On a vertical axis, a slide runs on two small profile rails in front of a flat base plate, with a ball screw between the rails. This part carries one rail and holds it off the base. 80 are needed a year.

- The slide's back must lie 68 mm in front of the base, to suit the screw's nut. Rail and block together take 28 mm of that.
- Rail: 15 mm wide, 700 mm long, 12 M4 screws at 60 mm pitch, the first 30 mm above the base's lower end. They enter 6.3 mm.
- Base: 720 mm long. Its M6 screws come through 70, 310, 490 and 670 mm above the lower end, on the rail's centreline, and enter 10.5 mm.
- Free width, from the rail's centreline: 38 mm toward the screw, but only 16 mm over the top 50 mm on one side, where the motor's plugs and cable stand; 22 mm outward.
- Load: about 250 N sideways on the pair when the machine brakes.

Height is what matters here: 68 less 28 leaves 40 mm, and both risers must match, or the slide binds. I saw 20 mm thick 6061 flat bar to the base's 720 mm and stand it on edge. Both edges are then faced to bring it to exactly 40.

The 20 mm width gives the 15 mm rail a full seat with 2.5 mm to spare each side, and it stays well inside the free width. The 250 N is little for two bars of this section, so strength doesn't set the size.

The front edge has twelve M4 threads, 9 mm deep, for the rail. The back edge has four M6 threads, 13 mm deep, for the base's screws. Even with their tap drills, the two rows stay more than 10 mm apart, so they can share one centreline.

CAD program (build123d, mm):

```python
"""Z riser. y is the height above the floor, with the base's lower end at y = 1160; z points from the base (0) to the rail (40)."""

from build123d import *

RIGHT = (1, 0, 0)
BACK = (0, 1, 0)
UP = (0, 0, 1)
DOWN = (0, 0, -1)
PITCH = {3: 0.5, 4: 0.7, 5: 0.8, 6: 1, 8: 1.25, 10: 1.5, 12: 1.75, 16: 2}
RAILS = {
    15: dict(w=15, h=15, waist=11, pitch=60, m=4, hole=4.5, head=7.5, sink=5.3, top=28, gap=4.3, block=(61, 34), steel=39, holes=(26, 26), deep=5),
    20: dict(w=20, h=17.5, waist=14.6, pitch=60, m=5, hole=6, head=9.5, sink=8.5, top=30, gap=4.6, block=(77, 44), steel=50, holes=(36, 32), deep=7),
    25: dict(w=23, h=22, waist=16.6, pitch=60, m=6, hole=7, head=11, sink=9, top=40, gap=5.5, block=(84, 48), steel=58, holes=(35, 35), deep=8),
    30: dict(w=28, h=26, waist=20.5, pitch=80, m=8, hole=9, head=14, sink=12, top=45, gap=6, block=(97, 60), steel=70, holes=(40, 40), deep=10),
}
Z_RAIL_L = 700
Z_BASE_Z = (1160, 1880)
RISER = (20, 40)
Z_RAIL_MID = 1520
RISER_SCREWS = (1230, 1470, 1650, 1830)


def at(origin, way=UP, x_way=None):
    """The place whose z axis points along way."""
    return Plane(origin, x_way or (BACK if abs(Vector(way).X) > 0.9 else RIGHT), way).location


def box(x0, x1, y0, y1, z0, z1, mode=Mode.ADD):
    with Locations((min(x0, x1), min(y0, y1), min(z0, z1))):
        Box(abs(x1 - x0), abs(y1 - y0), abs(z1 - z0), align=Align.MIN, mode=mode)


def rods(d, points, way, length, mode=Mode.ADD):
    with Locations(*[at(p, way) for p in points]):
        Cylinder(d / 2, length, align=(Align.CENTER, Align.CENTER, Align.MIN), mode=mode)


def holes(d, points, way, depth):
    rods(d, points, way, depth, Mode.SUBTRACT)


def tapped(m, points, way, depth, pitch=None):
    """Blind threads, with the tap drill three pitches deeper."""
    pitch = pitch or PITCH[m]
    holes(m, points, way, depth)
    holes(round(m - pitch + 0.01, 1), points, way, depth + 3 * pitch)


def rail_holes(size, length):
    count = int((length - 14) // RAILS[size]["pitch"]) + 1
    return [(k - (count - 1) / 2) * RAILS[size]["pitch"] for k in range(count)]


w, h = RISER
with BuildPart() as bar:
    box(-w / 2, w / 2, *Z_BASE_Z, 0, h)
    tapped(6, [(0, z, 0) for z in RISER_SCREWS], UP, 13)
    tapped(4, [(0, Z_RAIL_MID + z, h) for z in rail_holes(15, Z_RAIL_L)], DOWN, 9)

result = bar.part
```
